This box holds the valves and electronics of a museum figure, sunk into a stage. x and y are from the seat's middle (y to the back), z from the stage.

- Stands on the slab, z −100.
- Carries the rim of a panel, x ±525, y −610 to −295, underside z −8.
- Under that rim, the box's edge lies in a rebate of the stage, at z −9.2.
- Six ribs, 272.6 long, from y −588.8, carry the feet and the middle of the panel down to the slab; M5 screws through front and back at x ±141 and ±192 (z −50), ±180 (z −28, −80).
- Back: grommets for 22 mm holes at x −372, 0, 218, 372, z −50.
- Ends: M16 fittings, y −520, z −50.
- Floor, M4 studs: (−492, −370), (−252, −414), (−120, −370), (120, −414), (252, −370), (492, −414), (210, −516), (306, −560), (−380, −520 ± 22.75).
- Board standoffs, 4.2 mm: x −80, 0, 80, y −526 ± 45.
- M8 anchors: (±110, −570), (±110, −333).
- Two a year.

The ribs take the feet's load to the slab, so the box only has to hold its contents in place and support a panel's rim. Thin sheet does that: DC01 steel, 1.2 mm, laser-cut with every hole in the flat blank, then folded and painted.

Four walls fold up from the floor, and a 20 mm flange folds outwards from each. The flange tops lie at z −8, where the panel rests, and their outer edges reach its full 1,050 by 315 mm. Inside, 90.8 mm of height is left.

All bends have a 1.2 mm inside radius. The walls stop 2.4 mm short of each outer corner, and the flanges don't meet there either. The corners stay open, so they need neither welding nor a special folding order, and nothing in the brief asks the box to hold liquid.

The model, in CadQuery:

```python
"""Well tray."""

import cadquery as cq

CLEAR = {3: 3.4, 4: 4.5, 5: 5.5, 6: 6.6, 8: 9.0}  # ISO 273 medium
STAGE = 100  # the stage over the slab
PANEL_X, PANEL_FRONT, PANEL_BACK, PANEL_T, PANEL_TOP = 525, -610, -295, 10, 2
TRAY_T, TRAY_R, FLANGE = 1.2, 1.2, 20  # the panel's rim lies on the tray's flanges, and these in a rebate of the stage
WELL_X, WELL_FRONT, WELL_BACK = PANEL_X - FLANGE, PANEL_FRONT + FLANGE, PANEL_BACK - FLANGE
WELL_FLOOR, WELL_TOP = TRAY_T - STAGE, PANEL_TOP - PANEL_T
WELL_Y, WELL_Z = (WELL_FRONT + WELL_BACK) / 2, -50  # middle; height of trunks, inlet and socket
FOOT_X, RIB_T, RIB_SCREW_ZS = 180, 12, (-28, -80)
RIB_XS = (141, FOOT_X + RIB_T)  # a rib under each edge of the panel's notches
WELL_ANCHORS = [(x, y) for x in (-110, 110) for y in (-570, -333)]  # M8
VALVE_PITCH = 18
RAIL = (66, 26)
RAIL_END = 6
RAIL_FOOT = (12, 5)
MANIFOLDS = {"right": (12, -372, -392), "head": (12, 0, -392), "left": (12, 372, -392), "waist": (4, 258, -538)}  # valves, x, y
TRUNK_HOLES = {name: x if valves > 4 else 218 for name, (valves, x, _) in MANIFOLDS.items()}  # where they leave the well
BOARD_AT = (0, -526)
BOARD_BOLTS = [(x, y) for x in (-80, 0, 80) for y in (-45, 45)]
DUMP_AT = (-380, -520)
DUMP_BOLTS = 22.75
SOCKET_Y = DUMP_AT[1]  # air inlet in the right end wall, control socket in the left
GROMMET_HOLE = 22
BOTH = (-1, 1)


def rail_half(valves):
    return valves * VALVE_PITCH / 2 + RAIL_END


def tray_holes():
    """Holes in the tray's floor: the studs of the manifolds and of the dump valve, and the board's standoffs."""
    manifolds = [(x + s * (rail_half(valves) + RAIL_FOOT[0] / 2), y - s * RAIL[0] / 3) for valves, x, y in MANIFOLDS.values() for s in BOTH]
    dump = [(DUMP_AT[0], DUMP_AT[1] + s * DUMP_BOLTS) for s in BOTH]
    board = [(BOARD_AT[0] + x, BOARD_AT[1] + y) for x, y in BOARD_BOLTS]
    return manifolds, dump, board


def rib_screws():
    return [(s * x, z) for s in BOTH for x, zs in ((FOOT_X, RIB_SCREW_ZS), *[(x, [WELL_Z]) for x in RIB_XS]) for z in zs]


outer, half_y, under = TRAY_R + TRAY_T, (WELL_BACK - WELL_FRONT) / 2, WELL_TOP - TRAY_T


def hat(workplane, half):
    """The bent sheet's section, with a flange at each side."""
    return (
        workplane.moveTo(0, -STAGE)
        .lineTo(half - outer, -STAGE)
        .tangentArcPoint((outer, outer))
        .lineTo(half, under - TRAY_R)
        .tangentArcPoint((TRAY_R, TRAY_R))
        .lineTo(half + FLANGE, under)
        .lineTo(half + FLANGE, WELL_TOP)
        .lineTo(half - TRAY_T + outer, WELL_TOP)
        .tangentArcPoint((-outer, -outer))
        .lineTo(half - TRAY_T, WELL_FLOOR + TRAY_R)
        .tangentArcPoint((-TRAY_R, -TRAY_R))
        .lineTo(0, WELL_FLOOR)
        .mirrorY()
    )


lengthwise = hat(cq.Workplane("YZ", origin=(outer - WELL_X, WELL_Y, 0)), half_y).extrude(2 * (WELL_X - outer))
crosswise = hat(cq.Workplane("XZ", origin=(0, WELL_BACK - outer, 0)), WELL_X).extrude(2 * (half_y - outer))
back = cq.Workplane("XZ", origin=(0, WELL_BACK, 0))
end = cq.Workplane("YZ", origin=(-WELL_X, 0, 0))
floor = cq.Workplane("XY", origin=(0, 0, WELL_FLOOR))

part = (
    lengthwise.union(crosswise)
    # rib screws, through the front and back walls
    .copyWorkplane(back)
    .pushPoints(rib_screws())
    .circle(CLEAR[5] / 2)
    .cutBlind(WELL_BACK - WELL_FRONT)
    # trunks, through the back wall only
    .copyWorkplane(back)
    .pushPoints([(x, WELL_Z) for x in TRUNK_HOLES.values()])
    .circle(GROMMET_HOLE / 2)
    .cutBlind(TRAY_T)
    # M16 socket and bulkhead union
    .copyWorkplane(end)
    .pushPoints([(SOCKET_Y, WELL_Z)])
    .circle(16.2 / 2)
    .cutBlind(2 * WELL_X)
)
for d, group in zip((4, 4, 4.2, CLEAR[8]), (*tray_holes(), WELL_ANCHORS)):
    part = part.copyWorkplane(floor).pushPoints(group).circle(d / 2).cutBlind(-TRAY_T)

result = part
```
